One shaft is to serve four axes of a toy walking robot: motor output, countershaft, cranks and rear wheels. That makes 200,000 a year.

Requirements, measured from the middle of the robot:

- It turns dry in 7.6 mm bores of two polypropylene frames, whose outer faces are at ±24.9 mm.
- Wheels and cranks sit outside, from ±25.1 to ±34.9 mm. Their cross-shaped keyholes fill the first 5.9 mm. Two opposite arms of the keyhole measure 7.31 mm tip to tip and should grip; the slots are 2.04 mm wide.
- The whole keyhole must be filled, and on the wheel and crank axes the shaft must not show outside the hub.
- Gears and spacers are pushed on by a child, from either end and to any place.
- A stalled motor twists it with 0.10 N m. The fastest axis turns at about 190 rpm.

The keyholes end at 25.1 + 5.9 = 31 mm on each side, so the shaft is 62 mm long. It fills both keys and stops inside the hubs.

Its section is a cross, 7.4 mm over the tips with arms 2 mm thick. The tips are 0.09 mm tight in the keyhole and have 0.2 mm of play in the frames. Since gears go on from either end, there are no shoulders. A 0.4 mm chamfer at each end leads the hubs on.

I choose acetal because it runs dry on polypropylene and is stiffer. As a torsion section the cross has (7.4 + 5.4) × 2³ / 3 = 34 mm⁴, so a stall gives 100 × 2 / 34 = 6 MPa, well within acetal's strength.

The shaft is injection moulded lying down, with two arms upright in the mould. The arms have no draft, since they must grip and run anywhere along their length. Each end is crowned by 0.1 mm so that it releases.

CAD program (build123d, mm):

```python
"""Shaft."""

import functools
from build123d import *

BORE = 7.6
SHAFT_D, SHAFT_ARM = 7.4, 2
SHAFT_LONG = 62  # one moulding for all four shafts: it fills the whole keys of two hubs outside the frames
PEG_D, PEG_ARM, PEG_LONG = 7.7, 1.6, 7.5  # defaults of peg(), for the kit's push-in pegs: the shaft gives its own sizes
PEG_GUIDE = BORE  # likewise
LEAD_IN = 0.4


def turned(*profile):
    """A body of revolution about Z from (radius, z) points."""
    with BuildPart() as body:
        with BuildSketch(Plane.XZ):
            with BuildLine():
                Polyline(*profile, close=True)
            make_face()
        revolve(axis=Axis.Z)
    return body.part


def cross(along_x, along_y, arm):
    """Four arms whose tips lie on one diameter along X and on another along Y."""
    with BuildSketch() as outline:
        for diameter, angle in ((along_x, 0), (along_y, 90)):
            with BuildSketch():
                Rectangle(diameter + 1, arm, rotation=angle)
                Circle(diameter / 2, mode=Mode.INTERSECT)
        fillet(outline.vertices(), arm / 4)
    return outline.sketch


@functools.cache
def peg(length=PEG_LONG, diameter=PEG_D, guide=PEG_GUIDE, arm=PEG_ARM):
    """A cross peg from z = 0 up, with a lead-in at its tip."""
    with BuildPart() as body:
        extrude(cross(guide, diameter, arm), length)
        add(turned((diameter / 2 - LEAD_IN, length), (diameter / 2 + LEAD_IN, length - 2 * LEAD_IN), (diameter / 2 + LEAD_IN, length)), mode=Mode.SUBTRACT)
    return body.part


end = SHAFT_LONG / 2
with BuildPart() as shaft:
    add(peg(end, SHAFT_D, SHAFT_D, SHAFT_ARM))
    add(turned((0, end), (SHAFT_D / 2, end - 0.1), (SHAFT_D / 2, end + 1), (0, end + 1)), mode=Mode.SUBTRACT)  # crowned end, for draft
    mirror(about=Plane.XY)

result = shaft.part
```
